This body joins the end shields of a 60 mm square servo motor and carries its stator's 4.5 N m and 70 W of heat, sealed to IP65; 20,000 are needed a year. With z back from its front face, x right and y up, it is 72 mm long and takes a stator 55.09 mm across from z = 11 to 53, clocked by a 2 mm peg through the top (x = -1.9, z = 13.5), spigots of 54.96 x 5 in front and 53.96 x 4 behind, M3 screws at both ends at (-16, 26) and its quarter turns, and a rear 2 mm dowel at (-10.5, -27.5). M5 screws with 8.5 mm heads stand at the corners on a 70 mm circle, and the top takes a cable outlet's M2 screws (x = -2.5 and 12.5, z = 60.7), an M3 earth screw (11.4, 66.1) and plugs of 9.6 x 3.8 (4.7, 61.4) and 4.6 x 2.8 (0, 66.1).

Everything outside runs straight along the body, so I extrude it in 6063-T6, saw it and machine only the fits, holes and windows. Aluminium also spreads the winding's heat. The corners are recessed 10 mm with a 5 mm radius, which leaves the M5 heads about 0.4 mm.

The front bore is 55 mm, so the stator sits with 0.09 mm of shrink. At z = 53 the bore steps down to 54 mm, and that step stops the stator. The wall is 2.5 mm at the middle of the flats, and the M3 threads stand in the thicker lobes beside the recesses.

The plugs pass through two windows with 0.3 mm of room all round. Only 0.8 mm of web is left between them, which is acceptable because the outlet covers it and it carries nothing. The earth screw gets a bare spot face 6.5 mm across, since paint would insulate it.

CAD program (CadQuery, mm):

```python
"""Housing."""

from math import cos, radians, sin
import cadquery as cq

FRAME = 60
RECESS, RECESS_R, LOBE_R = 10, 5, 2  # corner recesses, for the heads of M5 mounting screws
FLANGE_L = 13
HOUSING_L = 72
SHIELD_L = 7
LOBE_X, LOBE_Y = 16, 26  # body and cover screws stand in alternate lobes
BODY_THREAD = 8
LEAD_IN = 0.5
STATOR_SEAT = 55
BORE = 54
PITCH = {2: 0.4, 2.5: 0.45, 3: 0.5, 5: 0.8}
DOWEL_D = 2
DOWEL_SLIP = 2.05
DOWEL_ROOM = 0.5
BODY_DOWEL_L = 14
BODY_DOWEL_AT = (-10.5, -27.5)  # through the rear shield into housing and cover
BODY_DOWEL_DEPTH = (BODY_DOWEL_L - SHIELD_L) / 2 + DOWEL_ROOM
SHEET = 0.35
SHEETS = 120
STACK = SHEET * SHEETS
Z_STACK = 24
FIRST_TOOTH = 94  # degrees; the others follow clockwise
Z_STATOR_PEG = 26.5
BOBBIN_END = STACK / 2 + 4.5
LINK_BOARD = (30.4, 52.8, 1.2)
STACK_MIDDLE = Z_STACK + STACK / 2
Z_LINK_BOARD = STACK_MIDDLE + BOBBIN_END + 0.6
PHASE_SOCKET, PHASE_SOCKET_AT, PHASE_GRIP = (10.4, 4.6, 4.2), (4.7, 22.4, Z_LINK_BOARD + LINK_BOARD[2]), (9.6, 7.8, 3.8)
BRAKE_SOCKET, BRAKE_SOCKET_AT, BRAKE_GRIP = (5, 4, 3.2), (0, 23.3, 77.5), (4.6, 7.2, 2.8)
GRIP_R = 0.9
GRIP_PLAY = 0.3
POWER_AT = (5, 75.5)
POWER_SCREWS = [(-7.5, 1.8), (7.5, 1.8)]
POWER_WINDOWS = [((x - POWER_AT[0], POWER_AT[1] - z - socket[2] / 2), (grip[0] + 2 * GRIP_PLAY, grip[2] + 2 * GRIP_PLAY))  # middle and size, one over each socket
                 for (x, _, z), socket, grip in ((PHASE_SOCKET_AT, PHASE_SOCKET, PHASE_GRIP), (BRAKE_SOCKET_AT, BRAKE_SOCKET, BRAKE_GRIP))]
OUTLET_THREAD = 4.8
EARTH_AT = (6.4, -3.6)
EARTH_SPOT_D = 6.5
EARTH_SPOT_DEPTH = 0.2


def polar(r, angle):
    return r * cos(radians(angle)), r * sin(radians(angle))


def pinwheel(x, y):
    return [(x, y), (-y, x), (-x, -y), (y, -x)]


BODY_SCREWS = pinwheel(-LOBE_X, LOBE_Y)
HOUSING_SEAT = cq.Plane((POWER_AT[0], FRAME / 2, POWER_AT[1] - FLANGE_L), (1, 0, 0), (0, 1, 0))
STATOR_PEG_SEAT = cq.Plane((polar(STATOR_SEAT / 2, FIRST_TOOTH)[0], FRAME / 2, Z_STATOR_PEG - FLANGE_L), (1, 0, 0), (0, 1, 0))
FRONT = cq.Plane((0, 0, 0), (1, 0, 0), (0, 0, -1))  # seen from below, so y is reversed
REAR = cq.Plane((0, 0, HOUSING_L), (1, 0, 0), (0, 0, 1))


def mouth(d, z, way, size=LEAD_IN):
    """The chamfered mouth of a bore that runs from z in the direction of way."""
    return [(d + 2 * size, z), (d, z + way * size)]


STOP_AT = Z_STACK + STACK - FLANGE_L
HOUSING_BORE = [*mouth(STATOR_SEAT, 0, 1), (STATOR_SEAT, STOP_AT), (BORE, STOP_AT), *mouth(BORE, HOUSING_L, -1)[::-1]]


def on_rim(edge):
    """Whether an upright edge lies on the outline of the square."""
    middle = edge.Center()
    return max(abs(middle.x), abs(middle.y)) > FRAME / 2 - 0.01


def body(length):
    """The square with its four recessed corners."""
    recesses = cq.Workplane("XY").rarray(FRAME, FRAME, 2, 2).rect(2 * RECESS, 2 * RECESS).extrude(length)
    return (
        cq.Workplane("XY")
        .rect(FRAME, FRAME)
        .extrude(length)
        .cut(recesses)
        .edges("|Z")
        .filter(lambda e: not on_rim(e))
        .fillet(RECESS_R)
        .edges("|Z")
        .filter(on_rim)
        .fillet(LOBE_R)
    )


def core_drill(d):
    return round(d - PITCH[d], 2)


bore = (
    cq.Workplane("XZ")
    .polyline([(d / 2, z) for d, z in [(0, 0), *HOUSING_BORE, (0, HOUSING_L)]])
    .close()
    .revolve(360, (0, 0, 0), (0, 1, 0))
)

housing = (
    body(HOUSING_L)
    .copyWorkplane(cq.Workplane(FRONT))
    .pushPoints([(x, -y) for x, y in BODY_SCREWS])
    .cboreHole(core_drill(3), 3, BODY_THREAD, BODY_THREAD + 3 * PITCH[3])
    .copyWorkplane(cq.Workplane(REAR))
    .pushPoints(BODY_SCREWS)
    .cboreHole(core_drill(3), 3, BODY_THREAD, BODY_THREAD + 3 * PITCH[3])
    .cut(bore)
    .copyWorkplane(cq.Workplane(REAR))
    .pushPoints([BODY_DOWEL_AT])
    .hole(DOWEL_SLIP, BODY_DOWEL_DEPTH)
    .copyWorkplane(cq.Workplane(STATOR_PEG_SEAT))
    .pushPoints([(0, 0)])
    .hole(DOWEL_D, RECESS)
)

# Under the power outlet: the windows for the two plugs, its two screws and the earth screw
for middle, size in POWER_WINDOWS:
    window = (
        cq.Workplane(HOUSING_SEAT)
        .center(*middle)
        .rect(*size)
        .extrude(-RECESS)
        .edges("|Y")
        .fillet(GRIP_R + GRIP_PLAY)
    )
    housing = housing.cut(window)

housing = (
    housing.copyWorkplane(cq.Workplane(HOUSING_SEAT))
    .pushPoints(POWER_SCREWS)
    .cboreHole(core_drill(2), 2, OUTLET_THREAD, RECESS)
    .copyWorkplane(cq.Workplane(HOUSING_SEAT))
    .pushPoints([EARTH_AT])
    .cboreHole(3, EARTH_SPOT_D, EARTH_SPOT_DEPTH, RECESS)
)

result = housing
```
